Top and bottom of each leaf of a shed's double door need a rail that closes the leaf's end, stiffens it and stops it at the frame. At the bottom, with heights from the slab and depth inward from the sill's outer face, the sill has a step at height 14.2 in front of that face and its top at 35.2. The leaf's 0.6 mm skin is 582 mm wide, with its outside at depth -15 and its lower edge at height 22; its sides fold back into stiles 30 mm wide whose backs lie at depth 18, cut short below height 42. The top end mirrors this within about 1 mm. Slide bolts with 38 x 64 mm housings mount on the leaf's back, 50 mm from one edge, on screws 26 x 48 mm apart. A gust presses the leaf's end against the frame with about 150 N. Four rails a shed make 40,000 a year.

One rail for four places has to be symmetrical about its middle, so it has slide-bolt pilots near both ends although only one leaf's rails use them. It is roll-formed from 0.8 mm pre-painted galvanised steel, 582 mm long.

A 20 mm lip wraps the skin's lower edge from outside and is screwed to it at three points. The section then runs under the edge and steps up at depth 0, so this upright face shuts flat against the sill and spreads the 150 N along the whole width. The leaf clears the sill's step by 5.8 mm and its top by 4.8 mm.

Behind, an 80 mm high back lies on both stiles with three 5 mm screw holes at each, which squares the leaf's corners. Its height also takes the 64 mm slide-bolt housing. The upper flange turns towards the skin and stops 1 mm short of it; it is notched at both ends to clear the stiles.

The part in CadQuery (millimetres):

```python
"""Door end rail. Its lip wraps the skin's edge, and its step shuts against sill or eave beam."""

import math
import cadquery as cq

DOOR_SKIN = 0.6
FRAME = 0.8
PILOT = 3.2
CLEAR = 5
WALL_RIB = 15
DOORWAY = 1160
HINGE_GAP = 5
MEETING_GAP = 6
DOOR_FOOT = 20
JAMB_STOP = 10
REVEAL = DOORWAY + 2 * JAMB_STOP
LEAF_W = (REVEAL - MEETING_GAP) / 2 - HINGE_GAP
LEAF_BACK, STILE, STILE_SCREW, RAIL_STEP, RAIL_TOP = 18, 30, 20, 40, 120
END_RAIL_SCREWS = (58, 80, 102)
BOLT_FROM_EDGE = 50
BOLT_SCREWS = [(x, z) for x in (-13, 13) for z in (52, 100)]


def round_bends(body, corners, radius):
    """Fillets the edges along x that stand at these (y, z) corners."""
    return (
        body.edges("|X")
        .filter(lambda e: any(math.hypot(e.Center().y - y, e.Center().z - z) < 0.01 for y, z in corners))
        .fillet(radius)
    )


def holes(d, points, y, reach=3):
    """Drills for the (x, z) points of a wall whose face lies at y."""
    return cq.Workplane("XZ", origin=(0, y, 0)).pushPoints(points).circle(d / 2).extrude(reach, both=True)


face, back, edge = -WALL_RIB - FRAME, LEAF_BACK + FRAME, LEAF_W / 2
flange_end = DOOR_SKIN + 1 - WALL_RIB

# The two faces of the bent strip, seen from its end in (y, z)
near = [(face, RAIL_STEP), (face, DOOR_FOOT), (0, DOOR_FOOT), (0, RAIL_STEP), (back, RAIL_STEP), (back, RAIL_TOP),
        (flange_end, RAIL_TOP)]
far = [(face + FRAME, RAIL_STEP), (face + FRAME, DOOR_FOOT + FRAME), (-FRAME, DOOR_FOOT + FRAME),
       (-FRAME, RAIL_STEP + FRAME), (back - FRAME, RAIL_STEP + FRAME), (back - FRAME, RAIL_TOP - FRAME),
       (flange_end, RAIL_TOP - FRAME)]
inner = [far[1], far[2], near[3], far[4], far[5]]
outer = [near[1], near[2], far[3], near[4], near[5]]

part = cq.Workplane("YZ").polyline(near + far[::-1]).close().extrude(edge, both=True)
part = round_bends(part, inner, FRAME)
part = round_bends(part, outer, 2 * FRAME)

# The top flange stops short of the stiles
notches = (
    cq.Workplane("XY", origin=(0, 0, RAIL_TOP - 2))
    .pushPoints([(s * (edge - STILE - 2 + 50), 0) for s in (-1, 1)])
    .rect(100, 100)
    .extrude(10)
)

lip_screws = [(n * (edge - 30), (DOOR_FOOT + RAIL_STEP) / 2 + 1) for n in (-1, 0, 1)]
stile_screws = [(s * (edge - STILE_SCREW), z) for s in (-1, 1) for z in END_RAIL_SCREWS]
bolt_screws = [(s * (edge - BOLT_FROM_EDGE) + x, z) for s in (-1, 1) for x, z in BOLT_SCREWS]

result = (
    part.cut(notches)
    .cut(holes(CLEAR, lip_screws, face))
    .cut(holes(CLEAR, stile_screws, back))
    .cut(holes(PILOT, bolt_screws, back))
)
```
